Wanted: a bowed side panel for the cabin of a brick-built toy armoured car, one shape for left and right. The datum is the axis of its upright fixing pin, 8 mm above the centre of the beam that it stands on.

- The beam's top face is 4.1 mm below the datum. A 4.98 mm pin rises through it to 3.9 mm above the datum and ends in a 5.3 mm catching lip.
- A neighbouring panel starts 12.1 mm aft. A 4.75 mm cross axle at the datum's height joins the two and reaches forward to 4.2 mm from the pin.
- The roof bricks stand 8.1 mm inboard.
- A roll bar with a 7.4 mm bush runs 16 mm above.
- Loads are a 5 N knock, or 6 N when a child lifts the car by it.
- Make 100,000 a year.

The panel needs a smooth outside and a firm foot, so it is one ABS moulding: a thin bowed skin on a solid base bar.

The skin is 1.4 mm thick measured sideways, and 23.8 mm long. It rises to 11.8 mm, 0.5 mm under the bush. The base stays within 3.75 mm inboard, clear of the roof bricks.

The upright hole takes the pin from below. Its lip catches over a ledge 3.1 mm above the datum, in a slot that opens inboard. The joining axle stops the panel turning on its one pin.

On the other side of the car the panel is turned round, so its other end meets the neighbour. It therefore has a cross socket in both ends, each from 4 to 11.6 mm, and one mould serves both sides.

The mould opens sideways and parts behind the skin, which keeps the parting line off the face. Slides form the sockets and the upright hole.

The part in build123d (millimetres):

```python
"""Cabin panel."""

import functools
from build123d import *

PITCH = 8
BEAM_W, BEAM_T = 7.5, 7.8
BEAM_R, FACE = BEAM_W / 2, BEAM_T / 2
DRAFT = 0.7
HOLE_D, CBORE_D, CBORE_DEPTH = 4.9, 6.1, 0.8
GRIP, LEAD_IN = 2.6, 0.15  # half the parallel length of a hole, and the flare at its mouth
CROSS_ARM, CROSS_EASY = 1.8, 1.85  # one slot of a cross hole grips; the other lets the ring go oval, so that an axle slides with 20 to 30 N
SOCKET_FLOOR = 4
SOCKET_MOUTH = 11.9
SKIN_T = 1.3
CABIN_CURVE = [(-4.2, -3.75), (-4.9, 4), (-0.6, 11.8)]
CABIN_PANEL_SIDE = [(-11.9, -3.75), (11.9, -3.75), (11.9, 11.8), (-11.9, 11.8)]
CABIN_SILL_Z = -1
LOW = (Align.CENTER, Align.CENTER, Align.MIN)
ALONG_X = Rot(0, 90, 0)


@functools.cache
def pin_hole():
    """A pin hole along z with a counterbore at each end for lip and collar."""
    r, floor = HOLE_D / 2, FACE - CBORE_DEPTH
    half = [(r, GRIP), (r + 0.05, floor), (CBORE_D / 2 - 0.05, floor), (CBORE_D / 2, PITCH / 2), (0, PITCH / 2)]
    with BuildPart() as hole:
        with BuildSketch(Plane.XZ):
            Polygon(*[(x, -z) for x, z in reversed(half)], *half, align=None)
        revolve(axis=Axis.Z)
    return hole.part


@functools.cache
def half_pin_hole():
    """Only the upper half of a pin hole."""
    return pin_hole().split(Plane.XY)


def cross_outline(flare, slot):
    with BuildSketch() as cross:
        Rectangle(HOLE_D + 2 * flare, slot + 2 * flare)
        Rectangle(CROSS_EASY + 2 * flare, HOLE_D + 2 * flare)
    return cross.sketch


@functools.cache
def cross_hole(low=-PITCH / 2, grip_low=-GRIP, grip_high=GRIP, high=PITCH / 2, slot=CROSS_ARM):
    """A hole for a cross axle along z: its slot along x grips between the two middle heights, and it flares toward the ends."""
    levels = {low: LEAD_IN, high: LEAD_IN, grip_low: 0, grip_high: 0}
    with BuildPart() as hole:
        loft([Plane.XY.offset(z) * cross_outline(levels[z], slot) for z in sorted(levels)], ruled=True)
    return hole.part


def socket(floor=SOCKET_FLOOR, mouth=SOCKET_MOUTH):
    """A blind cross hole along +x."""
    return ALONG_X * cross_hole(floor, floor, mouth - 1, mouth + 0.1)


def round_bottom(length, width, top, axis):
    """A drafted block that hangs from z = top, its underside rounded about x or y at z = 0."""
    with BuildPart() as block:
        with BuildSketch(Plane.XY.offset(top)):
            Rectangle(length, width)
        extrude(amount=-top - FACE, taper=DRAFT)
        with BuildSketch(Plane.XZ if axis == "y" else Plane.YZ):
            SlotCenterToCenter(max(length - BEAM_W, 0.2) if axis == "y" else 0.2, BEAM_W)
            Rectangle(2 * length + width, top + 1, align=(Align.CENTER, Align.MIN))
        extrude(amount=length + width, both=True, mode=Mode.INTERSECT)
    return block.part


def inside_cabin(sink=0.0):
    """All that lies inboard of the cabin's bowed skin, set back by sink."""
    curve, far = [(y + sink, z) for y, z in CABIN_CURVE], 5 * PITCH
    with BuildPart() as inside:
        with BuildSketch(Plane.YZ):
            with BuildLine():
                ThreePointArc(*curve)
                Polyline(curve[-1], (curve[-1][0], far), (far, far), (far, -far), (curve[0][0], -far), curve[0])
            make_face()
        extrude(amount=far, both=True)
    return inside.part


def cabin_skin(outline, base_from, base_to):
    """Builds a bowed skin to the outline (x, z), on a base with an upright pin hole at the origin."""
    with BuildSketch(Plane.XZ) as side:
        Polygon(*outline, align=None)
    extrude(side.sketch, amount=PITCH, both=True)
    add(inside_cabin(SKIN_T + 0.1), mode=Mode.SUBTRACT)
    add(Pos((base_from + base_to) / 2) * Rot(90, 0, 0) * round_bottom(base_to - base_from - 0.4, BEAM_W - 0.1, PITCH, "x"))
    add(inside_cabin(), mode=Mode.INTERSECT)
    with BuildPart(mode=Mode.SUBTRACT):
        with BuildSketch(Plane.YZ.offset(base_from - 1)):
            Polygon((-PITCH, CABIN_SILL_Z + 0.1), (-PITCH, -FACE), (0.1 - BEAM_R, -FACE), (0.1 - BEAM_R, CABIN_SILL_Z), align=None)
        extrude(amount=base_to - base_from + 1.1)
        Cylinder(BEAM_R + 0.2, 2 * PITCH, mode=Mode.SUBTRACT)
    add(Rot(180, 0, 0) * half_pin_hole(), mode=Mode.SUBTRACT)
    Cylinder(HOLE_D / 2, FACE, align=LOW, mode=Mode.SUBTRACT)
    with BuildSketch(Plane.XY.offset(FACE - CBORE_DEPTH)) as lip_room:
        with Locations((0, PITCH / 2)):
            SlotCenterToCenter(PITCH, CBORE_D - 0.3, rotation=90)
    extrude(lip_room.sketch, amount=CBORE_DEPTH + 0.2, mode=Mode.SUBTRACT)
    add(Rot(0, 0, 180) * socket(-base_from - PITCH + 0.1, -base_from), mode=Mode.SUBTRACT)


with BuildPart() as panel:
    cabin_skin(CABIN_PANEL_SIDE, -SOCKET_MOUTH, SOCKET_MOUTH)
    add(socket(), mode=Mode.SUBTRACT)

result = panel.part
```
